A rear wall panel closes an opening 1,072 mm wide and 405 mm high in an aluminium frame, and holds a cable bundle of about 20 N back from a carriage that travels in front of it. All four sides of the opening have slots 14.5 mm deep, with a 10 mm mouth that widens to 20 mm behind its lips and then narrows to 5.2 mm at the floor. Two cable saddles, 140 and 240 mm above its lower edge, each have M4 inserts at 536 and 580 mm from the opening's left edge, seen from the front; the temperature can change by 30 °C, and ten panels are needed a year.

Black acrylic, 5 mm thick, fits the narrow floor of the slots and comes off the laser with a finished edge. Ten a year would not pay for a moulded panel.

Acrylic grows more than the frame: (70 − 23) × 10⁻⁶ × 1,098 × 30 = 1.5 mm over its width. So the left and lower edges reach 14.4 mm in and rest near the slot floors, while the right and upper edges reach only 12 mm. The 2.5 mm left there takes soft pads that give as the panel grows.

The overall size is 1,098.4 × 431.4 mm. The four corners are notched, to keep well clear of the connectors where the frame's members meet.

Four 4.5 mm holes let M4 screws come from behind into the saddles, so no thread is cut in the acrylic.

The model, in build123d:

```python
"""Riser panel."""

from build123d import *

Z = Vector(0, 0, 1)
CUT = Mode.SUBTRACT
CLEARANCE = {3: 3.4, 4: 4.5, 5: 5.5, 6: 6.6, 8: 9}
CELL = 45
HALF = CELL / 2
OPENING = 450
BAY = 1072
LEFT = HALF
LEG_X = (LEFT + BAY + CELL, LEFT + 2 * (BAY + CELL))
PANEL, PANEL_FOOT, PANEL_IN = 5, 14.4, 12  # two edges of a panel bear on the slots' floors; at the other two, soft pads let it grow
WALL_HEIGHT = OPENING - CELL
RISER = (1720, 525)
SADDLE_CLIP_Z = (185, 285)
SADDLE_CLIP_BOLT = 22


def facing(point, way, across=None):
    """A place whose z axis runs along way."""
    return Location(Plane(origin=point, z_dir=way, x_dir=across))


def about(middle, width):
    return middle - width / 2, middle + width / 2


def rods(points, way, d, length, mode=Mode.ADD):
    with Locations(*[facing(p, way) for p in points]):
        Cylinder(d / 2, length, align=(Align.CENTER, Align.CENTER, Align.MIN), mode=mode)


def holes(points, way, d, depth):
    rods(points, way, d, depth, CUT)


def outline(plane, points, radius=0):
    """A polygon with rounded corners; a point's third number is a radius of its own."""
    with BuildSketch(plane) as sketch:
        corners = [p[:2] for p in points]
        clockwise = sum(a[0] * b[1] - b[0] * a[1] for a, b in zip(corners, corners[1:] + corners[:1])) < 0
        Polygon(*(corners[::-1] if clockwise else corners), align=None)
        for point in points:
            if r := (point[2] if len(point) > 2 else radius):
                fillet(sketch.vertices().sort_by_distance((*point[:2], 0))[0], r)
    return sketch.sketch


def rectangle(plane, u, v, radius=0):
    return outline(plane, [(u[0], v[0]), (u[1], v[0]), (u[1], v[1]), (u[0], v[1])], radius)


def panel_outline(width, height):
    """Fills an opening of that size, and reaches into the slots round it; the corners are notched."""
    with BuildSketch(Plane.XY.offset(-PANEL / 2)) as sketch:
        add(rectangle(Plane.XY, (-PANEL_FOOT, width + PANEL_IN), (1, height - 2)))
        add(rectangle(Plane.XY, (1, width - 2), (-PANEL_FOOT, height + PANEL_IN)))
    return sketch.sketch


def clip_bolts():
    return [(x, z) for x in about(RISER[0], 2 * SADDLE_CLIP_BOLT) for z in SADDLE_CLIP_Z]


width = BAY
height = WALL_HEIGHT
bores = clip_bolts()
d = CLEARANCE[4]
corner = (LEG_X[0] + HALF, CELL)

with BuildPart() as panel:
    extrude(panel_outline(width, height), PANEL)
    if bores:
        holes([(u - corner[0], v - corner[1], -PANEL / 2) for u, v in bores], Z, d, PANEL)

result = panel.part
```
